- Outrigger on the frame of a crane-hung vacuum glass lifter. It carries one suction pad and takes a plug-in extension.
- Datum: the arm's centreline where it meets the frame's flat vertical side. Seen from above, the arm points 38° anticlockwise from that side's normal.
- Pad: hangs on an 11.9 mm cross pin, 95.2 mm out, and rocks on it. Its fork is 52.9 mm wide at the arm's underside.
- Two springs centre the pad from below, 42 mm either side of the pin, each held in place by the head of an M6 screw.
- Extension: 40 mm square shank, 100 mm long, with a 10 mm hitch pin 50 mm from its shoulder. The shoulder stops 250 mm out.
- A 19 mm handrail post stands on top, 120 or 131 mm out.
- Load: 2 kN, either straight down at the pad pin or sideways at the glass, 95 mm below it. Outdoors.
- 600 a year.

The extension settles the section. A 40 mm shank needs a square socket, so the arm is simply a tube: 50.8 mm outside with 4 mm walls leaves 42.8 mm inside, and it still passes between the pad's cheeks. Strength follows easily. 2 kN at 95 mm is 190 N m, about 18 MPa at the root, and the twist of a sideways load brings that to about 30 MPa.

I saw it from S355 tube with a 38° mitre, so it lies flat on the frame for welding, and leave the far end open at 250 mm. The 12 mm pin hole is reamed through both walls in a jig, because the pad rocks on that pin. The 10.5 mm hitch hole sits 50 mm from the open end. Two M6 holes in the bottom wall take the spring seats. The outer one is 137 mm out, so even with its screw poking through, the shank has its 100 mm.

The part in CadQuery (millimetres):

```python
"""Pad arm A."""

from math import cos, radians, tan
import cadquery as cq

TUBE, TUBE_WALL, TUBE_CORNER = 50.8, 4, 6
FRAME = 400
HALF = FRAME / 2
ARM_ANGLE, ARM_LENGTH = 38, 250
PAD_X = 275
PAD_ALONG = (PAD_X - HALF) / cos(radians(ARM_ANGLE))
HITCH_D, HITCH_FROM_END = 10.5, 50
PAD_SPRING_U = 42
PAD_PIN_HOLE = 12


def rounded_bar(size, corner):
    """A square bar along the arm, with rounded corners."""
    return (
        cq.Workplane("YZ", origin=(-TUBE, 0, 0))
        .rect(size, size)
        .extrude(ARM_LENGTH + TUBE)
        .edges("|X")
        .fillet(corner)
    )


hand = 1

arm = rounded_bar(TUBE, TUBE_CORNER).cut(
    rounded_bar(TUBE - 2 * TUBE_WALL, TUBE_CORNER - TUBE_WALL)
)

# mitred end
miter = hand * TUBE * tan(radians(ARM_ANGLE))
arm = arm.cut(
    cq.Workplane("XY")
    .polyline([(-miter, -TUBE), (miter, TUBE), (-2 * TUBE, TUBE), (-2 * TUBE, -TUBE)])
    .close()
    .extrude(TUBE, both=True)
)

for x, d in ((PAD_ALONG, PAD_PIN_HOLE), (ARM_LENGTH - HITCH_FROM_END, HITCH_D)):
    arm = arm.cut(cq.Workplane("XZ").center(x, 0).circle(d / 2).extrude(TUBE, both=True))

# spring seats
arm = arm.cut(
    cq.Workplane("XY", origin=(PAD_ALONG, 0, -TUBE / 2))
    .pushPoints([(side * PAD_SPRING_U, 0) for side in (-1, 1)])
    .circle(6 / 2)
    .extrude(2 * TUBE_WALL)
)

result = arm
```
